Fumes from a precursor cabinet leave through its roof into the plant's exhaust. One of the precursors, trimethylaluminium, burns in air. This part connects the cabinet's roof to the exhaust duct.

The roof is flat steel sheet, 2.28 mm thick, with a 102 mm hole. The part stands upright on the sheet, centred on the hole, and stays there for good. It must not narrow the hole.

The duct is 4 inch, 101.6 mm outside. It comes straight down from above, and at least 25 mm of it should be guided. The duct hangs from the building, so the part only steadies it. The exhaust keeps the joint under suction.

We make 48 a year and have no money for moulds or castings.

A short metal neck is all the joint needs, and metal will not burn if the precursor does. I use 304 stainless steel, which can stay bare in the fumes.

The neck is 30 mm high with a 104 mm bore. The 101.6 mm duct slides in with 1.2 mm of play all round, and the bore is wider than the roof's hole, so the flow is not narrowed. The small gap does no harm: under suction, room air leaks in and fumes do not leak out.

The wall is 2 mm thick, since the duct's weight hangs elsewhere. At the bottom the neck widens to a foot 114 mm across and 3 mm thick. This gives the collar a 5 mm wide landing on the sheet round the hole, and a firm edge for the weld.

Neck and foot are turned in one piece from thick tube, which needs no tooling at this quantity.

The part in OpenSCAD (millimetres):

```openscad
// Gas collar.

$fn = 192;

COLLAR_D = 108;
COLLAR_H = 30;

// Half section of a sleeve, as (radius, z).
module sleeve(bore, outside, start, end) {
    translate([bore / 2, start])
        square([(outside - bore) / 2, end - start]);
}

rotate_extrude() {
    sleeve(COLLAR_D - 4, COLLAR_D, 0, COLLAR_H);
    sleeve(COLLAR_D - 4, COLLAR_D + 6, 0, 3);
}
```
